Two lift cranks at the front of a mower deck must turn as one, and this part joins them. The cranks are 6 mm steel plates with their inner faces 500 mm apart, and each has a 13.2 mm hole 35 mm from its pivot. Each crank is driven by its own actuator on a 98 mm lever, with 750 N rated and 900 N at peak. If one actuator stands still, its screw locks, and the part must carry the other's whole torque: 74 N m, or 88 N m at peak. It also sets the distance between the cranks. It works outdoors; 800 are needed a year.

Torsion settles the size. A solid S355 bar of 16 mm sees about 92 MPa at 74 N m and 110 MPa at 88 N m.

The ends are turned down to 13 mm to enter the cranks' holes. They leave shoulders exactly 500 mm apart, so the cranks are spaced by the part and not by the welding jig. Each end stops 1 mm short of the crank's outer face, which leaves a recess for the weld.

The 13 mm ends are the weakest section, and can't be left to carry the torque. They would reach 170 MPa at rated thrust, against a shear yield of about 205 MPa. At the 900 N peak they would reach that limit in torsion alone, and the bar's 35 mm offset from the pivots adds some bending, so they could yield. The cranks' 13.2 mm holes leave no room for more. A weld in the recess alone would be weaker still: if it went no deeper than 1 mm, it would see about 270 MPa at rated thrust and 320 MPa at peak.

So each crank also gets a 4 mm fillet weld on its inner face, all round the 16 mm bar. Its throat of 2.8 mm sees about 80 MPa at 88 N m. The torque passes from the full bar straight into the crank, the 13 mm ends only locate it, and the weld in the recess only seals the hole. The bar's own 110 MPa leaves room for the bending. The model below shows the bar before welding.

Only the ends need turning.

CAD program (build123d, mm):

```python
"""Cross bar. Solid, to bear one actuator's whole thrust in torsion while the other stands."""

from build123d import *

EDGE = 0.5  # lead-in on turned edges
CRANK_X = 253
CRANK_T = 6
BAR_D, BAR_END_D = 16, 13  # the cross bar's shoulders set the cranks' distance; a 4 mm fillet weld round each takes the torque
CRANK_IN, CRANK_OUT = CRANK_X - CRANK_T / 2, CRANK_X + CRANK_T / 2


def outline(*corners):
    """A polygon of corners (x, y), or (x, y, radius) where they are rounded."""
    points = [c[:2] for c in corners]
    if sum(a[0] * b[1] - b[0] * a[1] for a, b in zip(points, points[1:] + points[:1])) < 0:
        points.reverse()
    with BuildSketch() as sketch:
        Polygon(*points, align=None)
        for x, y, radius in (c for c in corners if len(c) > 2):
            fillet(sketch.vertices().sort_by_distance((x, y, 0))[0], radius)
    return sketch.sketch


BAR_TIP = CRANK_OUT - 1
BAR_END_PROFILE = [(BAR_END_D / 2 - EDGE, BAR_TIP), (BAR_END_D / 2, BAR_TIP - EDGE), (BAR_END_D / 2, CRANK_IN), (BAR_D / 2, CRANK_IN)]
profile = [(0, BAR_TIP), *BAR_END_PROFILE, *[(r, -z) for r, z in reversed(BAR_END_PROFILE)], (0, -BAR_TIP)]

with BuildPart() as part:
    with BuildSketch(Plane.XZ):
        add(outline(*profile))
    revolve(axis=Axis.Z)

result = part.part
```
